A flexible light strip, 10 mm wide and 16 g, has to face outward all round a small indoor aircraft. Design what it is stuck to.

Heights are from the underside of a round deck, 126.6 mm across and 2 mm thick, which can steady your part from inside. The arms pass overhead at 19 mm. Four legs, 3 mm thick, cross the deck's rim at 90 degree spacing; each offers a seat at 5 mm height, in a gap open upward between radius 63.3 and 67.5. The strip and its lights need 1.8 mm of that gap. The strip covers heights 7 to 17.

The strip's ends leave a 4 degree gap, 40 degrees from one leg and 50 from the next, and any joint belongs there; a cable tie can be passed round it. The part is lowered in from above. It carries little beyond the strip's weight, but must stay round for years. 1,500 a year.

The gap at the legs leaves room for little more than a thin band, so I stamp a flat strip of 1 mm polycarbonate and bend it hot into a hoop of 63.5 mm inside radius. Sprung round cold, it would hold a strain of 0.5 / 64 = 0.8 %, about 18 MPa for good, and polycarbonate under standing stress can craze. Formed hot, it stays round by itself.

The band is 18.8 mm high, 0.2 mm short of the arms, so they keep it down without pinching it. Four notches, 3.3 mm wide and 5 mm high, sit astride the legs. They carry the hoop at the right height and stop it turning.

The ends meet in a dovetail with a 5 mm neck and an 8 mm head, 4 mm long, with a gap of 0.3 mm at the head's end and the shoulders, and 0.18 mm at the slanting sides. It can't pull apart along the hoop, and the cable tie keeps the two ends flush. Glue would have made the joint permanent.

CAD program (CadQuery, mm):

```python
"""LED hoop. Formed hot, so that it stays round with no stress in it. Its seam lies on +x."""

import math
import cadquery as cq

PLATE_T = 2
CLEAR_T = 2
ARM_Z = 54
LOWER_POST = 15
STIFFENER_Z = ARM_Z - PLATE_T
LOWER_TOP = STIFFENER_Z - LOWER_POST
LOWER_Z = LOWER_TOP - CLEAR_T
LEG_T = 3
SLOT_W = LEG_T + 0.3
HOOP_R, HOOP_T, HOOP_NOTCH, HOOP_PLAY = 63.5, 1, 5, 0.2
HOOP_Z = LOWER_Z
HOOP_H = ARM_Z - HOOP_Z - HOOP_PLAY
LOCK_L, LOCK_NECK, LOCK_HEAD, LOCK_PLAY = 4, 5, 8, 0.3
STRIP_GAP = 4
STRIP_START = -83
SEAM_ANGLE = STRIP_START - STRIP_GAP / 2  # the hoop's dovetail and its tie lie between the strip's ends
SEAM_START = SEAM_ANGLE - math.degrees(LOCK_L / 2 / HOOP_R)


def lock_line(shift):
    """The dovetail at the hoop's seam, as (way round, height), moved along the hoop by shift and widened by as much on each side."""
    neck, head, middle = LOCK_NECK / 2 + shift, LOCK_HEAD / 2 + shift, HOOP_H / 2
    return [(shift, 0), (shift, middle - neck), (LOCK_L + shift, middle - head), (LOCK_L + shift, middle + head), (shift, middle + neck), (shift, HOOP_H)]


hoop = cq.Workplane("XY").circle(HOOP_R + HOOP_T).circle(HOOP_R).extrude(HOOP_H)

notches = (
    cq.Workplane("XY")
    .polarArray(HOOP_R, 45 - SEAM_START, 360, 4)
    .rect(6, SLOT_W)
    .extrude(HOOP_NOTCH)  # sits astride the legs
)

seam = (
    cq.Workplane("YZ")
    .polyline([*lock_line(LOCK_PLAY), *reversed(lock_line(0))])
    .close()
    .extrude(2 * HOOP_R)
)

result = hoop.cut(notches).cut(seam)
```
